- One ring at each end of a permanent-magnet rotor of about 0.4 kg that runs at 3,000 rpm. It closes the magnet rows and gives material to remove when the rotor is balanced, up to 4 g·mm at each end.
- Shaft under both rings: 15.95 mm. The front ring is held between the core and a 19 mm shaft shoulder, whose place follows the ring.
- Magnets end flush with the core. Their backs lie 12.4 mm from the axis and they are 3 mm thick.
- The rotor goes in through a 32 mm stator bore. From 1.3 mm behind the core's rear end, fixed resin narrows the room to 29 mm.
- The ring must not short the magnets' flux.
- 6,000 a year.

Steel would bridge the magnets' ends, so the ring must be non-magnetic. Aluminium would do that, but a drilled hole in it removes only a third of the mass. Brass C360 is dense and turns quickly from tube.

The ring is 2 mm thick. A flat-floored 4 mm spot 1.5 mm deep takes out 0.16 g. Three side by side, 11.8 mm from the axis and clear of the shaft's shoulder, correct about 5 g·mm, more than the 4 asked. They need an end mill or a flat-ended drill: a common drill's point is 1.2 mm long, so at the same depth three spots correct only about 2.5 g·mm, and going deeper would break through the ring.

The outside is 28.2 mm. That leaves 0.4 mm to the resin and still covers 1.5 mm of each magnet's end at its middle, enough to stop and glue it. The 16 mm bore leaves 0.05 mm on the diameter for adhesive. The edges are broken by 0.2 mm outside and 0.3 mm in the bore.

The model, in FreeCAD:

```python
"""Balance ring. It closes an end of the magnet rows, and is spot-drilled when the rotor is balanced."""

import FreeCAD as App
import Part
from FreeCAD import Vector

EDGE = 0.3  # broken edges
CORE_BORE = 16
BALANCE_D, BALANCE_T = 28.2, 2


def rims(shape, diameter):
    """The circular edges of a shape that have this diameter."""
    return [e for e in shape.Edges if isinstance(e.Curve, Part.Circle) and abs(e.Curve.Radius - diameter / 2) < 1e-4]


ring = Part.makeCylinder(BALANCE_D / 2, BALANCE_T)
ring = ring.makeChamfer(0.2, rims(ring, BALANCE_D))
ring = ring.cut(Part.makeCylinder(CORE_BORE / 2, BALANCE_T + 2, Vector(0, 0, -1)))
ring = ring.makeChamfer(EDGE, rims(ring, CORE_BORE))

result = ring
Part.show(result)
```
